This circuit board carries a cable receptacle and plugs into a PCI Express slot. I need its outline and holes; the copper is laid out separately.

Measure x from the bracket-end edge and y up from the finger edge.

- Slot: x4 edge from x 45 to 79.3, 1.57 thick; key notch centred at x 57.15, 1.9 wide, 8.4 deep. The slot's end wall fills x 41.2 to 44.7 up to y 10.
- Host parts reach y 12.5 between x 15 and 33.
- Older PCI slots are blocked by an edge at y 4.5, x 33.35 to 40.85.
- Bracket: M3 screws with 7 mm collars at x 5.7, y 8 and 38.
- Receptacle centred at (66.2, 25). From there, legs 0.6 x 0.25 at (±7.35, -3.1) and (±6.8, 2.6), soldered; 1.1 mm locating pegs at (±6.9, -0.8).

Room ends at x 88 and y 55. The cable may pull 20 N square to the board. Reflow reaches 260 °C. Yearly need: 20,000.

The board has to suit a slot, a bracket and a soldered receptacle at once. Glass-epoxy FR4 stands the reflow heat and gives the 1.57 mm edge; it is drilled, routed and bevelled.

The rear edge stays flush with the tongue, so the board is 79.3 mm long. At 43 mm high it leaves 1.5 mm above the upper screw's collar. An ear reaches down to y 4.5 to carry the lower collar. Between ear and blocking tab the edge rises to y 12.75, clear of the host's parts, with R0.5 corners for the router.

If the slot only hinges the board, a 20 N pull twists it by 20 × 25 = 500 Nmm. Shear in the 30.25 mm high section is 3 × 500 / (30.25 × 1.57²) = 20 MPa, which FR4 carries.

Bevels of 20° ease the tongue into the contacts. Holes are 3.3 mm for screws, 0.9 mm for legs, leaving room for solder, and 1.2 mm for pegs, which locate closely.

The model, in CadQuery:

```python
"""Board."""

from math import radians, tan
import cadquery as cq

BOARD_T = 1.57  # PCI Express CEM, x4 card edge: thickness, key, tongue and bevel
KEY_X, KEY_W, KEY_DEPTH = 57.15, 1.9, 8.4
TONGUE_X, BOARD_L = KEY_X - 12.15, KEY_X + 22.15
BEVEL_ANGLE, BEVEL_DEPTH, TONGUE_CHAMFER = 20, 1.3, 0.5
BOARD_H, EAR_Y, LOWER_EDGE = 43, 4.5, 12.75
EAR_L, BLOCK_X, BLOCK_L = 14.5, 33.35, 7.5  # screw ear; the tab that blocks older PCI slots
ROUTER_R = 0.5
SCREW_X, SCREW_YS = 5.7, (8, 38)
SCREW_HOLE = 3.3
MCIO_AT = (66.2, 25)
NEAR_LEG, FAR_LEG = (7.35, -3.1), (6.8, 2.6)
LEG_HOLE = 0.9
LEGS = [(side * x, y) for x, y in (NEAR_LEG, FAR_LEG) for side in (-1, 1)]
PEG_HOLE = 1.2
PEG_X = 6.9
PEG_Y = -0.8
PEGS = [(side * PEG_X, PEG_Y) for side in (-1, 1)]

gap_x = BLOCK_X + BLOCK_L
board = (
    cq.Workplane("XY")
    .polyline([(0, EAR_Y), (EAR_L, EAR_Y), (EAR_L, LOWER_EDGE), (BLOCK_X, LOWER_EDGE), (BLOCK_X, EAR_Y),
               (TONGUE_X, EAR_Y), (TONGUE_X, 0), (BOARD_L, 0), (BOARD_L, BOARD_H), (0, BOARD_H)])
    .close()
    .extrude(BOARD_T)
    .edges("|Z")
    .filter(lambda e: abs(e.Center().y - LOWER_EDGE) < 0.01)
    .fillet(ROUTER_R)
)
for x, width, depth in (((gap_x + TONGUE_X) / 2, TONGUE_X - gap_x, LOWER_EDGE), (KEY_X, KEY_W, KEY_DEPTH)):
    board = board.cut(cq.Workplane("XY").center(x, 0).slot2D(2 * depth, width, 90).extrude(BOARD_T))
board = board.edges("|Z").edges("<Y").chamfer(TONGUE_CHAMFER)

bevel = BEVEL_DEPTH * tan(radians(BEVEL_ANGLE))
bevels = (
    cq.Workplane("YZ")
    .polyline([(0, 0), (BEVEL_DEPTH, 0), (0, bevel)])
    .close()
    .polyline([(0, BOARD_T), (0, BOARD_T - bevel), (BEVEL_DEPTH, BOARD_T)])
    .close()
    .extrude(BOARD_L)
)

result = (
    board.cut(bevels)
    .faces(">Z")
    .workplane(origin=(0, 0, BOARD_T))
    .pushPoints([(SCREW_X, y) for y in SCREW_YS])
    .hole(SCREW_HOLE)
    .center(*MCIO_AT)
    .pushPoints(LEGS)
    .hole(LEG_HOLE)
    .pushPoints(PEGS)
    .hole(PEG_HOLE)
)
```
